- Job: passes a stepper motor's torque to a plastic gear.
- Datum: the motor's mounting face, distances outward along its shaft.
- Shaft: 5 mm, 20 mm long, with a flat 2 mm from its axis over the outer 18 mm. The motor's pilot stands out 2 mm.
- Gear: acetal, 50 teeth, module 0.5, 20°, 16.85 mm away, from 6.5 to 10.5 mm. Reduction about 3.
- The motor arrives last, with the pinion already on it. The pinion goes through an 11.4 mm hole in the housing and straight into mesh, out of sight.
- Torque: 0.13 N m, in both directions, with frequent reversals.
- Clean indoor air, light grease.
- 2,000 a year.

Because it enters the mesh blind, the pinion has teeth from end to end and no hub. Its leading end has a 0.5 mm chamfer to find the gear's teeth. At 9.5 mm across, it passes the 11.4 mm hole with 0.95 mm all round.

Seventeen teeth give 50/17 = 2.94, and at 20° that is about the fewest that can be hobbed without undercutting. C45 steel is hard enough against acetal, so it is turned, drilled, reamed, hobbed and blackened without hardening.

A press fit would hold the torque, but pressing it on could send hundreds of newtons through the motor's bearings, so an M2.5 set screw bears on the shaft's flat. It needs its own length beside the gear, which is why the pinion is 9 mm long for a 4 mm gear. The screw's hole is centred 6.8 mm from the leading end and clears the gear by about 0.5 mm. The bore is 5.02 mm, an easy fit on the shaft, with 1.1 mm of steel under the tooth roots.

CAD program (FreeCAD, mm):

```python
"""Pinion, with its leading end at z = 0 and z toward the motor, whose mounting face is at z = 11.5."""

import math
import FreeCAD as App
import Part
from FreeCAD import Vector

MODULE = 0.5
PINION_TEETH = 17
PINION_BACKLASH = 0.1
PINION_L = 9
PINION_BORE = 5.02
PINION_D = MODULE * (PINION_TEETH + 2)
SET_D = 2.5
SET_SCREW_AT = 6.8
EDGE = 0.5


def involute(module, teeth, backlash, shift=0):
    """Outline of a spur gear of 20 degrees, with a tooth on +x."""
    pressure, pitch = math.radians(20), module * teeth / 2
    base, root, tip = pitch * math.cos(pressure), pitch + (shift - 1.25) * module, pitch + (shift + 1) * module
    start = max(base, root)

    def flank(r, tooth, side):
        roll = math.acos(min(base / r, 1))
        half = ((math.pi / 2 + 2 * shift * math.tan(pressure)) * module - backlash) / (2 * pitch) + math.tan(pressure) - pressure - math.tan(roll) + roll
        angle = 2 * math.pi * tooth / teeth + side * half
        return Vector(r * math.cos(angle), r * math.sin(angle), 0)

    outline = []
    for k in range(teeth):
        if root < base:
            outline.append(Part.LineSegment(flank(root, k, -1), flank(base, k, -1)))
        outline += [
            Part.Arc(flank(start, k, -1), flank(pitch, k, -1), flank(tip, k, -1)),
            Part.Arc(flank(tip, k, -1), flank(tip, k, 0), flank(tip, k, 1)),
            Part.Arc(flank(tip, k, 1), flank(pitch, k, 1), flank(start, k, 1)),
        ]
        if root < base:
            outline.append(Part.LineSegment(flank(base, k, 1), flank(root, k, 1)))
        outline.append(Part.Arc(flank(root, k, 1), flank(root, k + 0.5, 0), flank(root, k + 1, -1)))
    return Part.Wire([curve.toShape() for curve in outline])


# the blank stands EDGE proud of the teeth, so its chamfer leaves EDGE on their tips
blank = Part.makeCylinder(PINION_D / 2 + EDGE, PINION_L)
blank = blank.makeChamfer(2 * EDGE, [e for e in blank.Edges if e.BoundBox.ZMax < EDGE])
bore = Part.makeCylinder(PINION_BORE / 2, PINION_L)
set_screw = Part.makeCylinder(SET_D / 2, PINION_D, Vector(0, 0, SET_SCREW_AT), Vector(1, 0, 0))  # tapped M2.5

result = (
    Part.Face(involute(MODULE, PINION_TEETH, PINION_BACKLASH))
    .extrude(Vector(0, 0, PINION_L))
    .common(blank)
    .cut(bore)
    .cut(set_screw)
)
Part.show(result)
```
